This short piece joins the rear crossbar of an engine stand to the cradle of a folding leg. There is one on each side, so 6,000 a year. Datum: where its centre line meets the crossbar's flat front face.

It runs forwards, 6° outwards, and is welded to the crossbar, which is 50 mm high. From 85 mm on, two 6 mm cheek plates are welded to its sides; they stand 50 mm apart there and open by 0.4° each. The leg hinges on a pin 185 mm from datum, and its tail corners sweep a 41 mm radius about that pin.

An M12 bolt crosses the piece level, at mid-height, 48 mm from datum. It holds a 6 mm strap against the inner side, which pulls with 8.5 kN towards the top of a post. The finished base is painted.

The cheeks stand 50 mm apart and the crossbar is 50 mm high, so 50 × 50 × 4 square tube in S355 fits both without packing.

The strap pulls beside the tube, so the bolt loads the near wall most: 8.5 × 51 / 46 = 9.4 kN. On 12 × 4 mm of wall that is about 196 MPa in bearing. A 2.5 mm wall would see about 310.

The tube is 128 mm long on its centre line. That gives the cheeks 43 mm of overlap for their welds and leaves 16 mm to the sweep of the leg's tail.

One end is sawn at 6° to meet the crossbar, the other square. The 13 mm bolt hole goes through both side walls at mid-height, so the same piece, turned over, serves the other side.

The part in FreeCAD (millimetres):

```python
"""Stub."""

import math

import FreeCAD as App
import Part
from FreeCAD import Vector

TUBE = 50
BASE_TUBE = (TUBE, TUBE, 4, 6)
STUB_L = 128
SPLAY = 6
BRACE_AT = 48
M12_HOLE = 13

w, h, wall, r = BASE_TUBE
rise = w / 2 * math.tan(math.radians(SPLAY))


def edges_along_y(shape):
    return [e for e in shape.Edges if abs(e.tangentAt(e.FirstParameter).y) > 0.9999]


# Outline from above, with the crossbar end cut at the splay angle
outline = Part.makePolygon([
    Vector(-w / 2, -STUB_L, -h / 2),
    Vector(w / 2, -STUB_L, -h / 2),
    Vector(w / 2, -rise, -h / 2),
    Vector(-w / 2, rise, -h / 2),
    Vector(-w / 2, -STUB_L, -h / 2),
])
outer = Part.Face(outline).extrude(Vector(0, 0, h))
outer = outer.makeFillet(r, edges_along_y(outer))

bore = Part.makeBox(
    w - 2 * wall, 3 * STUB_L, h - 2 * wall,
    Vector(-w / 2 + wall, -1.5 * STUB_L, -h / 2 + wall),
)
bore = bore.makeFillet(r - wall, edges_along_y(bore))

brace_hole = Part.makeCylinder(
    M12_HOLE / 2, 2 * TUBE, Vector(-TUBE, -BRACE_AT, 0), Vector(1, 0, 0)
)

result = outer.cut(bore).cut(brace_hole)
Part.show(result)
```
